Wanted: the tube that carries the tune in a small music box. As it turns, its raised points pluck steel tongues. Sizes run from its front end, along its axis.

1. The score has 16 equal beats a turn and 40 notes, two or three to a beat and at least three tracks apart. The 18 tracks lie 1.4 to 18.4 mm from the front end, 1 mm apart.
2. The tongues are 0.6 mm wide. Their lower tip edges lie 7.37 mm to the side of the axis and 2.7 mm above it. Each needs a lift of 0.3 to 0.45 mm. To set it, the tongues can be shifted on their screws by 0.2 mm toward the axis or away.
3. A plastic plug, 13.5 mm across, is pressed 7 mm into each end. The plugs' shoulders are 22 mm apart, and their outer rims have a 15.4 mm bore.
4. The rear plug drives the tube by a lug 1.9 mm wide and 1.1 mm long, with up to 230 N·mm.
5. The maker's rolls take only plain strip.

Make 100,000 a year.

Forty separate pins would mean 4 million a year to insert, so the pins are half-sheared from the wall itself. The material is DC01 steel strip, 0.8 mm thick, nickel plated after forming.

- The pins are 0.8 mm across and 0.48 mm high, 0.6 of the wall. That leaves 0.32 mm of steel joining each to the strip. As drawn, they reach a radius of 7.98 mm, overlap the tongues by 0.14 mm and lift them by 0.39 mm.
- Pinned strip can't be rolled, so it is wrapped round a mandrel in 16 flats, one for each beat. At 15 mm across the flats it measures 15.3 mm over the corners. The plugs open it by 0.1 mm, to just under 15.4 mm, barely inside the rims. Nickel of 0.005 mm a face would use up what is left, so the mandrel's corners must be rounded to 2 mm. The tube's corners then have a radius of 2.8 mm and measure 0.11 mm less across, 15.28 mm on the plugs.
- The bore of 13.4 mm gives the plugs 0.1 mm of press. The tube is split, so it opens by that much and the pins reach 8.03 mm. They would then lift the tongues by √(8.03² + 0.4² − 7.37²) − 2.7 = 0.51 mm, which is too far. The tongues must be set back 0.06 mm, to 7.43 mm from the axis, where the lift is 0.37 mm.
- The 0.3 mm seam lies midway between two rows of pins. On the plugs it widens by π × 0.1 = 0.31 mm, which would make the beat across it 11% longer than the others. The rows must be punched 0.31 / 16 = 0.02 mm further apart in the strip, which makes the 16 beats equal again.
- A notch at the seam, 2 mm wide and 1.2 mm deep, takes the lug. At 230 N·mm the lug pushes with about 230 / 7.1 = 32 N.

The part in FreeCAD (millimetres):

```python
"""Drum shell."""

import FreeCAD as App
import Part
from FreeCAD import Vector

DRUM_Y = -14.2
SHELL_D, SHELL_L = 15, 22  # across the flats, one for each row of pins; drawn round here
SHELL_T, SEAM, NOTCH_W, NOTCH_L = 0.8, 0.3, 2, 1.2
PIN_D, PIN_H = 0.8, 0.48
COMB_Y = -13.1
PITCH = 1
SLOT = 0.4  # the gap between two tongues
BEATS = 16  # the Canon, eight chords of two beats
TEETH = [  # from the front: note (69 is A 440), thickness of the spring and of the weight, beats at which it sounds
    (91, 0.415, 0.52, (0, 5)), (90, 0.4, 0.5, (2, 7, 15)), (88, 0.38, 0.52, (4, 9, 13)),
    (86, 0.355, 0.51, (1, 6)), (86, 0.375, 0.57, (3, 11, 15)), (84, 0.35, 0.57, (8,)),
    (84, 0.37, 0.65, (12,)), (83, 0.365, 0.67, (0, 5, 10)), (83, 0.385, 0.76, (1, 7)),
    (81, 0.36, 0.76, (2, 14)), (79, 0.335, 0.74, (0, 9, 13)), (79, 0.35, 0.82, (4, 10)),
    (78, 0.345, 0.85, (3, 6, 14)), (76, 0.32, 0.82, (8, 12)), (76, 0.335, 0.91, (4,)),
    (74, 0.31, 0.87, (2, 11, 14)), (72, 0.287, 0.84, (8, 12)), (71, 0.275, 0.79, (6, 10))]


def track(i):
    """The middle of tooth i and of its track of pins."""
    return COMB_Y + (PITCH - SLOT) / 2 + i * PITCH


PINS = [(360 - (beat + 0.5) * 360 / BEATS, track(i) - DRUM_Y) for i, tooth in enumerate(TEETH) for beat in tooth[-1]]

r = SHELL_D / 2
shell = Part.makeCylinder(r, SHELL_L).cut(Part.makeCylinder(r - SHELL_T, SHELL_L))
shell = shell.cut(Part.makeBox(SHELL_D, SEAM, SHELL_L, Vector(0, -SEAM / 2, 0)))
notch = Part.makeBox(4 * SHELL_T, NOTCH_W, 2 * NOTCH_L, Vector(r - 2 * SHELL_T, -NOTCH_W / 2, SHELL_L - NOTCH_L))
shell = shell.cut(notch)  # driving notch at the seam


def radial_cylinder(start, length, angle, z):
    """A cylinder of the pins' diameter, pointing outwards from radius start."""
    cylinder = Part.makeCylinder(PIN_D / 2, length, Vector(start, 0, z), Vector(1, 0, 0))
    return cylinder.rotated(Vector(0, 0, 0), Vector(0, 0, 1), angle)


# half-sheared pins, rooted in the middle of the wall
pins = [radial_cylinder(r - SHELL_T / 2, SHELL_T / 2 + PIN_H, angle, z) for angle, z in PINS]
pockets = [radial_cylinder(r - SHELL_T - PIN_H, 2 * PIN_H, angle, z) for angle, z in PINS]

result = shell.fuse(pins).cut(pockets)
Part.show(result)
```
